- Lower half of a closed gearbox with two mirrored drives, for a small tank. A cover comes from above.
- Datum: half-shaft axis and middle plane; x sideways.
- Half shafts: 1.5 mm, from x = 1.9 out to sprocket hubs at 12.55. Collars 2.2 mm across, x = 8.6 to 9.1.
- Two axles with 1.0 mm ends, 19.6 long: 2.86 ahead and 3.34 up; 7.11 ahead and 4.48 up. Their gears end at x = 8.8.
- Motors: 7 x 16.6 mm, at x = 3.6, datum height, shaft faces 12.3 ahead, end play 0.2. Their worms reach from 10.75 to 4.6 ahead and end in a 1.2 mm pivot.
- Hull: 20.1 wide inside, floor 4.8 down, shaft slots 3.64 wide. Behind the half shafts the floor curves up round them and climbs at 35 degrees; a post for the cover begins 4.7 behind. Wheel bosses, 3.6 long and centred 7.5, 18.5 and 29.5 ahead, fill x above 7.6, up to 2.2 below datum. Fixing post 32 ahead, top 1.0 down.
- Screws: tapping, 1.4 x 6 mm. The cover is 1.0 thick under the middle head, which bears 9.0 up, and 2.1 under the two beside the motors, which bear 2.4 up: a 0.3 slit under the cover there lets it close on the motors.
- Loads: 1 N worm thrust, 5 N at the last gears.
- 2,000 a year.

Motors and half shafts share one height, so the base is parted there. Everything then lies in from above, and the seats are open half-rounds that the mould can draw. The two higher axles rest in notches on side walls that step up to them. Moulded PA6 serves as housing and plain bearing in one; walls are 1 mm.

- Half shafts run in 1.62 mm seats: 3.2 mm long outside the collar, and a second one at x = 3.4 mm.
- Each worm turns between a pad and a wall that leave 0.05 mm each way. That is under the motor's 0.2 mm of end play, so the base takes the thrust. A saddle carries the pivot.
- Motor cradles are 6.96 mm across, to grip a 7 mm can once the cover closes.
- The floor steps up over the hull's wheel bosses.
- A tongue at the front reaches the fixing post. A boss in the middle takes a cover screw.

The part in FreeCAD (millimetres):

```python
"""Gearbox base. The origin lies on the ground under the middle of the tracks: the half-shaft axis is at y = 25, z = 9.5, and ahead is -y."""

import FreeCAD as App
import Part
from FreeCAD import Vector
from math import asin, atan2, cos, degrees, radians, sin, tan

X, Y, Z = Vector(1, 0, 0), Vector(0, 1, 0), Vector(0, 0, 1)
SIDES = (-1, 1)  # left, right
DRAFT = 1
RIB_DRAFT = 0.6
LEAN = tan(radians(DRAFT))
CASE_SCREW = (1.4, 6, 2.7, 1.15)
CASE_PILOT, CASE_CLEAR = 1.1, 1.6
CASE_BOSS_R, TIP_ROOM = 1.5, 0.5
BAND = 1.1
WHEEL_R = 4.4
ROAD_Z = BAND + WHEEL_R
ROAD_Y, ROAD_PITCH, ROAD_COUNT = 1, 11, 4
ROAD = [(ROAD_Y + (k - (ROAD_COUNT - 1) / 2) * ROAD_PITCH, ROAD_Z) for k in range(ROAD_COUNT)]
DRIVE_Y, DRIVE_Z = 25, 9.5
END_FLOAT = 0.2
RUNNING = 0.12
HULL_HALF = 11.4
FLOOR_T = 1.1
BELLY_Z = 3.6
FLOOR_Z = BELLY_Z + FLOOR_T
TAIL_Y = 34.5
TAIL_SLOPE = 35
PIN_BOSS_X, PIN_BOSS_R = 7.7, 1.8  # the wheel bosses go on inside the hull
CENTRES, WORM_CENTRES, FIRST_SLOPE = 4.4, 4.48, 15
LAST_SLOPE = degrees(asin(WORM_CENTRES / CENTRES - sin(radians(FIRST_SLOPE))))
AXLE_B = (DRIVE_Y - CENTRES * cos(radians(LAST_SLOPE)), DRIVE_Z + CENTRES * sin(radians(LAST_SLOPE)))
AXLE_A = (AXLE_B[0] - CENTRES * cos(radians(FIRST_SLOPE)), DRIVE_Z + WORM_CENTRES)
AXLE_D = 1
GEAR_END_X = 8.6
WORM_Y = 14.25
WORM_L = 4.85
PIVOT_D = 1.2
PIVOT_L = 1.3
WORM_FLOAT = 0.05  # each way; less than the rotor's end play, so the gearbox takes the thrust
SHAFT_D = 1.5
SHAFT_IN = 1.9
COLLAR_D = 2.2
COLLAR_T = 0.5
SHAFT_SEAT_D = SHAFT_D + RUNNING
MOTOR_D = 7
MOTOR_L = 16.6
MOTOR_NOSE_D = 2.3
MOTOR_NOSE_L = 0.4
MOTOR_X, MOTOR_Y, MOTOR_SQUEEZE = 3.6, 12.7, 0.04
MOTOR_REAR = MOTOR_Y - MOTOR_L
LEAD_D, LEAD_X = 0.6, 1.4
CASE_HALF = 9.9
CASE_WALL = 1
CASE_REAR = 29.6
CASE_FRONT, CHAMBER_Y = MOTOR_REAR - END_FLOAT - CASE_WALL, MOTOR_Y + END_FLOAT
ROOF_Z = 18.5
TOWER_FLAT, LEAD_IN = 1.1, 0.3
CHEEK_R, CHEEK_X, BEARING_NOSE_R, BEARING_NOSE_X = 1.7, 11.9, 1.4, 12.4
SEAT_X, SEAT_T, SEAT_W = 3.4, 1.2, 3.6
SADDLE_W, SADDLE_L = 2.5, 0.9
THRUST_WALL_W, THRUST_WALL_H = 1.6, 0.9  # narrower than the saddle: the compound gear's teeth pass beside it
FRONT_MOUNT_Y, REAR_MOUNT_Y, REAR_MOUNT_Z = -7, 31.3, 13.2
TONGUE_R, BASE_TONGUE_T, COVER_TONGUE_T = 1.6, 1, 1.5
MOUNT_SCREWS = [(0, FRONT_MOUNT_Y, DRIVE_Z + COVER_TONGUE_T), (0, REAR_MOUNT_Y, REAR_MOUNT_Z + COVER_TONGUE_T)]
CLAMP_X = 8.5
CLAMP_Y = 2.7
CLAMP_W = 3.2
CLAMP_H = 2.4
CLAMP_SCREWS = [(s * CLAMP_X, CLAMP_Y) for s in SIDES]


def face_xz(points, y=0):
    """A polygon of (x, z) points, facing along y."""
    corners = [Vector(x, y, z) for x, z in points]
    return Part.Face(Part.makePolygon(corners + corners[:1]))


def face_yz(points):
    """A polygon of (y, z) points on x = 0."""
    corners = [Vector(0, y, z) for y, z in points]
    return Part.Face(Part.makePolygon(corners + corners[:1]))


def both_ways(face, reach):
    """A face extruded by the same vector forwards and backwards."""
    return face.translated(reach * -1).extrude(reach * 2)


def pad_on(z, x, y):
    """The outline of a level rectangle between two values of x and of y."""
    corners = [Vector(x[0], y[0], z), Vector(x[1], y[0], z), Vector(x[1], y[1], z), Vector(x[0], y[1], z)]
    return Part.makePolygon(corners + corners[:1])


def tapered(x, y, z0, z1, draft=DRAFT):
    """A rectangle at z0 that narrows by the draft on its way to z1."""
    less = abs(z1 - z0) * tan(radians(draft))
    return Part.makeLoft([pad_on(z0, x, y), pad_on(z1, (x[0] + less, x[1] - less), (y[0] + less, y[1] - less))], True, True)


def drafted_across(side, half, z0, z1):
    """A side outline, drawn out along x: of the given half width at z0, and narrower by the draft at z1."""
    less = abs(z1 - z0) * LEAN
    across = face_xz([(-half, z0), (half, z0), (half - less, z1), (less - half, z1)])
    return both_ways(side, X * (half + 1)).common(both_ways(across, Y * (TAIL_Y + 5)))


def boss(z0, z1):
    """A screw boss on the z axis, drafted from its root at z0."""
    return Part.makeCone(CASE_BOSS_R + (z1 - z0) * tan(radians(RIB_DRAFT)), CASE_BOSS_R, z1 - z0, Vector(0, 0, z0))


def pilot_hole(z, clamped):
    """A blind pilot with a lead-in, for a gearbox screw whose head bears this far above it."""
    r, depth = CASE_PILOT / 2, CASE_SCREW[1] - clamped + TIP_ROOM
    hole = Part.makeCylinder(r, depth - 0.2, Vector(0, 0, z - depth))
    return hole.fuse(Part.makeCone(r, r + 0.2, 0.2, Vector(0, 0, z - 0.2)))


def with_heel(points, floor, rear, top, ahead=0):
    """A side outline that goes on from these points along a floor, round the half shafts, up the tail's slope and to the top of a rear wall."""
    radius = DRIVE_Z - floor
    heel_y = DRIVE_Y - ahead + radius * tan(radians(TAIL_SLOPE / 2))
    knee_z = floor + (rear - heel_y) * tan(radians(TAIL_SLOPE))
    knee_y = rear - (top - knee_z) * LEAN
    turn = atan2(knee_z - floor, knee_y - heel_y)
    centre_y = heel_y - radius * tan(turn / 2)
    start, middle, end = [Vector(0, centre_y + radius * sin(a), DRIVE_Z - radius * cos(a)) for a in (0, turn / 2, turn)]
    rest = Part.makePolygon([end, Vector(0, knee_y, knee_z), Vector(0, rear, top), *[Vector(0, y, z) for y, z in points], start])
    return Part.Face(Part.Wire([Part.Arc(start, middle, end).toShape()] + rest.Edges))


def barrels(radius, front, rear, blunt=0):
    """The lower halves of two drums round the motors, with drafted ends. The ridge between them can be blunted to a depth."""
    left, right = [Part.makeCylinder(radius, rear - front + 2, Vector(s * MOTOR_X, front - 1, DRIVE_Z), Y) for s in SIDES]
    drums = left.fuse(right)
    if blunt:
        drums = drums.fuse(Part.makeBox(2 * MOTOR_X, rear - front + 2, 2 * blunt, Vector(-MOTOR_X, front - 1, DRIVE_Z - blunt)))
    return drums.removeSplitter().common(tapered((-CASE_HALF, CASE_HALF), (front, rear), DRIVE_Z, DRIVE_Z - radius - 1))


def lead_slot(x, y, reach):
    """An opening for the two leads of a motor, along y."""
    r = LEAD_D
    x0, x1 = x - LEAD_X, x + LEAD_X
    low, high = DRIVE_Z - r, DRIVE_Z + r
    outline = Part.Wire([
        Part.LineSegment(Vector(x0, y, low), Vector(x1, y, low)).toShape(),
        Part.Arc(Vector(x1, y, low), Vector(x1 + r, y, DRIVE_Z), Vector(x1, y, high)).toShape(),
        Part.LineSegment(Vector(x1, y, high), Vector(x0, y, high)).toShape(),
        Part.Arc(Vector(x0, y, high), Vector(x0 - r, y, DRIVE_Z), Vector(x0, y, low)).toShape(),
    ])
    return both_ways(Part.Face(outline), Y * reach)


def motor_room():
    """Cradles for the cans, with the openings for their noses and leads. Each can floats lengthwise until it is clamped, so its worm sets its place."""
    front = MOTOR_REAR - END_FLOAT
    room = barrels((MOTOR_D - MOTOR_SQUEEZE) / 2, front, CHAMBER_Y, 1.5)  # blunts the ridge between the cans
    nose = MOTOR_NOSE_L + 0.1
    openings = []
    for s in SIDES:
        openings.append(Part.makeCylinder(MOTOR_NOSE_D / 2 + 0.1, 2 * nose, Vector(s * MOTOR_X, CHAMBER_Y - nose, DRIVE_Z), Y))
        openings.append(lead_slot(s * MOTOR_X, front, CASE_WALL + 0.2))
    return room.fuse(openings).removeSplitter()


def tower_outline():
    """The side walls of the base step up to the two gear axles."""
    (ay, az), (by, bz) = AXLE_A, AXLE_B
    return [(ay - TOWER_FLAT - 1, DRIVE_Z), (by + TOWER_FLAT + 0.1, DRIVE_Z), (by + TOWER_FLAT - 0.1, bz), (by - TOWER_FLAT, bz), (ay + TOWER_FLAT, az), (ay - TOWER_FLAT, az)]


def tongue(y, z, thickness):
    """An ear at the front end, by which the gearbox is screwed into the hull."""
    root, tip = CASE_FRONT + CASE_WALL / 2, y - TONGUE_R
    ear = Part.makeBox(2 * TONGUE_R, root - tip, thickness, Vector(-TONGUE_R, tip, z - thickness))
    corners = [e for e in ear.Edges if e.CenterOfMass.y < tip + 0.01 and abs(e.CenterOfMass.x) > TONGUE_R - 0.01]
    return ear.makeFillet(0.6, corners)


def clamp_lugs(z):
    """The lugs beside the motors, whose screws draw the cradles shut."""
    lug = tapered((MOTOR_X + 2.2, CASE_HALF), (CLAMP_Y - CLAMP_W / 2, CLAMP_Y + CLAMP_W / 2), DRIVE_Z, z)
    return lug.fuse(lug.mirror(Vector(0, 0, 0), X))


def seats():
    """What the half shafts, the axles and the two mounting screws take out of both halves."""
    collar = GEAR_END_X + COLLAR_T + 0.1
    bores = []
    for s in SIDES:
        bores.append(Part.makeCylinder(SHAFT_SEAT_D / 2, BEARING_NOSE_X, Vector(s * SHAFT_IN, DRIVE_Y, DRIVE_Z), X * s))
        bores.append(Part.makeCylinder(COLLAR_D / 2 + 0.15, COLLAR_T, Vector(s * (collar - COLLAR_T), DRIVE_Y, DRIVE_Z), X * s))
    for y, z in (AXLE_A, AXLE_B):
        bores.append(Part.makeCylinder(AXLE_D / 2, 2 * (CASE_HALF + 1), Vector(-CASE_HALF - 1, y, z), X))
    depth = BASE_TONGUE_T + COVER_TONGUE_T
    for x, y, z in MOUNT_SCREWS:
        bores.append(Part.makeCylinder(CASE_CLEAR / 2, depth, Vector(x, y, z - depth)))
    return bores[0].fuse(bores[1:])


def half_round(radius, reach):
    """The lower half of a sleeve round the half shafts."""
    sleeve = Part.makeCylinder(radius, 2 * reach, Vector(-reach, DRIVE_Y, DRIVE_Z), X)
    return sleeve.common(Part.makeBox(2 * reach + 2, 2 * radius + 2, radius + 1, Vector(-reach - 1, DRIVE_Y - radius - 1, DRIVE_Z - radius - 1)))


def base_body(wall):
    """The tub under the gears, stepped over the hull's last wheel bosses, or with a wall the room in it."""
    front, floor, top = CHAMBER_Y + wall, FLOOR_Z + wall, ROAD_Z + PIN_BOSS_R + 0.2 + wall
    side = with_heel([(front, DRIVE_Z), (front + (DRIVE_Z - floor) * LEAN, floor)], floor, CASE_REAR - wall, DRIVE_Z, ahead=0.15)
    step_in, step_rear = PIN_BOSS_X - 0.2 - wall, ROAD[-1][0] + PIN_BOSS_R + 0.3 + wall
    body = drafted_across(side, CASE_HALF - wall, DRIVE_Z, floor)
    return body.cut([tapered(sorted((s * step_in, s * HULL_HALF)), (0, step_rear), top, BELLY_Z, -DRAFT) for s in SIDES])


def base_outside():
    body = base_body(0)
    for part in (
        barrels(MOTOR_D / 2 + CASE_WALL, CASE_FRONT, CHAMBER_Y + CASE_WALL / 2),
        half_round(CHEEK_R, CHEEK_X),
        half_round(BEARING_NOSE_R, BEARING_NOSE_X),
        tongue(FRONT_MOUNT_Y, DRIVE_Z, BASE_TONGUE_T),
        clamp_lugs(FLOOR_Z),
    ):
        body = body.fuse(part).removeSplitter()
    return body


def worm_bearing():
    """Under one worm, on x = 0: a pad for its hub, a saddle for its pivot, and a wall with a lead-in for the pivot's end."""
    floor, pad, wall = FLOOR_Z + CASE_WALL / 2, WORM_Y - WORM_FLOAT, WORM_Y + WORM_L + PIVOT_L + WORM_FLOAT
    top, less = DRIVE_Z + THRUST_WALL_H, (DRIVE_Z - floor) * tan(radians(RIB_DRAFT))
    hub_pad = [(CHAMBER_Y + 0.6, floor), (pad + less, floor), (pad, DRIVE_Z - 0.15), (pad - 0.15, DRIVE_Z), (CHAMBER_Y + 0.6, DRIVE_Z)]
    saddle = [(wall - SADDLE_L - less, floor), (wall + less, floor), (wall, DRIVE_Z), (wall - SADDLE_L, DRIVE_Z)]
    thrust_wall = [(wall, floor), (wall + CASE_WALL + less, floor), (wall + CASE_WALL, top), (wall + LEAD_IN, top), (wall, top - LEAD_IN)]
    parts = [
        drafted_across(face_yz(side), width / 2, floor, top)
        for side, width in ((hub_pad, SADDLE_W), (saddle, SADDLE_W), (thrust_wall, THRUST_WALL_W))
    ]
    return parts[0].fuse(parts[1:]).removeSplitter()


def make_gearbox_base():
    inner, floor, less = CASE_HALF - CASE_WALL, FLOOR_Z + CASE_WALL, (AXLE_A[1] - DRIVE_Z) * tan(radians(RIB_DRAFT))
    wall = [(inner, DRIVE_Z), (CASE_HALF, DRIVE_Z), (CASE_HALF - less, AXLE_A[1]), (inner + less, AXLE_A[1])]
    tower = both_ways(face_xz(wall), Y * CASE_REAR).common(both_ways(face_yz(tower_outline()), X * CASE_HALF))
    for y, z in (AXLE_A, AXLE_B):  # lead-in for the gears' thrust rings
        tower = tower.cut(both_ways(face_xz([(inner, z - LEAD_IN), (inner + LEAD_IN, z), (inner, z)], y), Y * TOWER_FLAT))

    base = base_outside()
    base = base.cut(base_body(CASE_WALL))
    base = base.cut(motor_room())
    base = base.fuse([tower, tower.mirror(Vector(0, 0, 0), X)]).removeSplitter()
    # the front screw bears on the base, and leaves the cover free to close on the motors
    base = base.fuse(boss(DRIVE_Z, DRIVE_Z + COVER_TONGUE_T).translated(Vector(0, FRONT_MOUNT_Y, 0))).removeSplitter()
    bearing = worm_bearing()
    base = base.fuse([bearing.translated(Vector(s * MOTOR_X, 0, 0)) for s in SIDES]).removeSplitter()
    # the way of the motor shaft, and the pivot's bearing
    way = WORM_Y + WORM_L + PIVOT_L + WORM_FLOAT - CHAMBER_Y
    base = base.cut([Part.makeCylinder((PIVOT_D + RUNNING) / 2, way, Vector(s * MOTOR_X, CHAMBER_Y, DRIVE_Z), Y) for s in SIDES])
    # inner bearings of the half shafts
    seat = tapered((-SEAT_T / 2, SEAT_T / 2), (-SEAT_W / 2, SEAT_W / 2), floor - 0.2, DRIVE_Z, RIB_DRAFT)
    base = base.fuse([seat.translated(Vector(s * SEAT_X, DRIVE_Y, 0)) for s in SIDES]).removeSplitter()
    base = base.fuse(boss(floor - 0.2, ROOF_Z - CASE_WALL).translated(Vector(0, DRIVE_Y, 0))).removeSplitter()
    base = base.cut(pilot_hole(ROOF_Z - CASE_WALL, CASE_WALL).translated(Vector(0, DRIVE_Y, 0)))
    base = base.cut([pilot_hole(DRIVE_Z, CLAMP_H).translated(Vector(x, y, 0)) for x, y in CLAMP_SCREWS])
    return base.cut(seats()).removeSplitter()


result = make_gearbox_base()
Part.show(result)
```
